- This plug closes the vent at the back of a circulator pump. The installer loosens it to let air out, and removes it to free a stuck shaft with a screwdriver.
- It seats on the end of a stainless steel nose, 17.94 mm across. That end face is the datum.
- The nose has a recess 15 mm across and 1.6 mm deep for an EPDM O-ring of 10 mm bore and 2 mm cord. An M10 × 1 thread follows, from 1.6 to 13 mm deep.
- The shaft's end is 12 mm across and lies 14 mm deep. It turns at about 3,300 rpm, and can shift 1 mm toward the plug before it meets the metal round the thread.
- Water at 2 to 110 °C and 10 bar acts on the sealed 15 mm circle: 1 MPa × 177 mm² = 177 N.
- It must open with ordinary hand tools after years of standing, and close again without drips.
- We need 100,000 a year.

Hot water touches this screw for ten seasons, so it is stainless 304. At 100,000 a year it is cold headed and its thread rolled; turning a 20 mm head from bar would waste most of the metal. The head takes about 16 mm of 9.35 mm wire, 1.7 diameters, which two blows can gather.

- **Head:** 20 mm across and 3.5 mm high. It covers the 15 mm recess and lands on the metal round it, so the O-ring is always squeezed by 0.4 mm, or 20%, however hard the screw is tightened.
- **Shank:** M10 × 1 and 12 mm long. It ends 2 mm short of the shaft, and 1 mm short if the shaft shifts back. About 10.4 mm of thread engages. Stainless on stainless can gall, so the thread needs an anti-seize paste free of mineral oil, which would swell the O-ring.
- **Neck:** 9.35 mm across for the first 1 mm, because a rolled thread can't run up to the head.
- **Slot:** 2 mm wide and 2 mm deep, right across, for a flat screwdriver. It leaves 1.5 mm of head beneath.

Less than half a turn takes the squeeze off the O-ring, so air escapes with most of the thread still engaged.

CAD program (FreeCAD, mm):

```python
"""Inspection screw."""

import FreeCAD as App
import Part
from FreeCAD import Vector

PLUG_M, PLUG_PITCH, PLUG_L, PLUG_HEAD_D, PLUG_HEAD_H, PLUG_SLOT = 10, 1, 12, 20, 3.5, 2  # M10 x 1

neck = (PLUG_M - 0.65 * PLUG_PITCH) / 2

shank = Part.makeCylinder(PLUG_M / 2, PLUG_L - PLUG_PITCH, Vector(0, 0, -PLUG_L))
undercut = Part.makeCylinder(neck, PLUG_PITCH, Vector(0, 0, -PLUG_PITCH))
head = Part.makeCylinder(PLUG_HEAD_D / 2, PLUG_HEAD_H - 0.8)
rim = Part.makeCone(PLUG_HEAD_D / 2, PLUG_HEAD_D / 2 - 0.8, 0.8, Vector(0, 0, PLUG_HEAD_H - 0.8))
screw = shank.multiFuse([undercut, head, rim]).removeSplitter()

# The slot runs out past the head on both sides and above
slot = Part.makeBox(PLUG_HEAD_D + 2, PLUG_SLOT, PLUG_SLOT + 1,
                    Vector(-PLUG_HEAD_D / 2 - 1, -PLUG_SLOT / 2, PLUG_HEAD_H - PLUG_SLOT))
screw = screw.cut(slot)

result = screw
Part.show(result)
```
